A sprung lever swings in a metal fork and needs a cushion at both ends of its stroke. Two equal pieces share the work, one on each side of a central pull link.

Datum: the hinge axis.

- The fork's gap is 18.3 mm wide. The link, 4 mm thick, moves in its middle.
- Two 4 mm dowels cross the gap, 4.5 mm ahead, 18.5 and 26.5 mm below. A spacer on the lower one, 6 mm long and 7 mm across, keeps the two pieces apart.
- The gap's floor is 38 mm below; the piece may rest on it from 8 to 30 mm behind.
- Lever up: its tail, rounded to 6.5 mm radius, stops 21 mm behind and 18.5 mm below. The tail's flat leading side runs on to a hub of 7.5 mm radius.
- Lever down: a flat face, 9 mm ahead of the axis and tipped 3 degrees, comes to rest.
- A lever let go strikes the upper stop with 12 J, shared by the pair.
- 960 a year.

Six joules each have to go into something that gives and comes back, so I use polyurethane of 90 Shore A. One profile can serve both stops, and a constant profile can be milled from 6 mm sheet without a mould. Two sheets leave 6.3 mm between them for the 4 mm link.

The top copies the raised tail: a hollow of 6.5 mm radius, and a slope along its flat side, so the blow spreads over the surface. Under the tail the piece is 13 mm deep and stands on the fork's floor, so it is squeezed and not bent. I expect it to give about 7 mm in depth. The lever then turns 25 degrees further and its tail, 28 mm from the axis, travels 12.2 mm, so the mean force along its path is 6 J / 12.2 mm = 490 N; that needs a test.

The front face lies at 3 degrees and is about 14 mm long, for the lowered lever. Two 4 mm holes fit the dowels and keep the piece from turning. The free corners are rounded.

CAD program (build123d, mm):

```python
"""Stop buffer. Polyurethane of 90 Shore A, one on each side of the pull link. It is 13 deep under the tail and gives 7, or 25 degrees."""

from math import acos, degrees, hypot
from build123d import *

FORK_FLOOR = 38
FORK_LEDGE = 8
STOP_PINS = ((-4.5, -26.5), (-4.5, -18.5))
STOP_PIN_D = 4
BUFFER_T = 6
BUFFER_NOSE = (14, 31)
BUFFER_REAR = 27
BUFFER_CORNER = 2
LEVER_LOW = 3
LEVER_HIGH = 158
BARREL_H = 14
HUB_R = 7.5
CRANK = (-12.5, 25)
TAIL_R = 6.5
LINK_OFFSET = 16
LEAD_IN = 0.5


def rounded_outline(*corners):
    """A face through (x, y, corner radius) points."""
    with BuildSketch(mode=Mode.PRIVATE) as outline:
        Polygon(*[corner[:2] for corner in corners], align=None)
        for x, y, radius in corners:
            if radius:
                fillet(outline.vertices().sort_by_distance((x, y))[0], radius)
    return outline.sketch


BARREL_INNER = BARREL_H / 2 - LINK_OFFSET
TAIL_FLANK = Vector(CRANK).normalized().rotate(Axis.Z, -degrees(acos((HUB_R - TAIL_R) / hypot(*CRANK))))  # square to its leading face


def buffer_side():
    """The raised lever's tail lands on its top and squeezes it onto the fork's floor; the lowered lever's flat face rests on its nose."""
    flank, crank, down = TAIL_FLANK.rotate(Axis.Z, -LEVER_HIGH), Vector(CRANK).rotate(Axis.Z, -LEVER_HIGH), Vector(0, -1)
    peak = flank * HUB_R + flank.rotate(Axis.Z, 90) * HUB_R
    hollow = crank + (flank + down) * (TAIL_R / (1 + flank.dot(down)))
    top, bottom = (Vector(BARREL_INNER, -z).rotate(Axis.Z, -LEVER_LOW) for z in BUFFER_NOSE)
    with BuildSketch(mode=Mode.PRIVATE) as side:
        add(rounded_outline((FORK_LEDGE, -FORK_FLOOR, BUFFER_CORNER), (BUFFER_REAR, -FORK_FLOOR, LEAD_IN), (BUFFER_REAR, hollow.Y, BUFFER_CORNER),
                            (hollow.X, hollow.Y, TAIL_R), *[(p.X, p.Y, BUFFER_CORNER) for p in (peak, top, bottom)]))
        with Locations(*STOP_PINS):
            Circle(STOP_PIN_D / 2, mode=Mode.SUBTRACT)
    return side.sketch


with BuildPart() as buffer:
    extrude(buffer_side(), BUFFER_T)

result = buffer.part
```
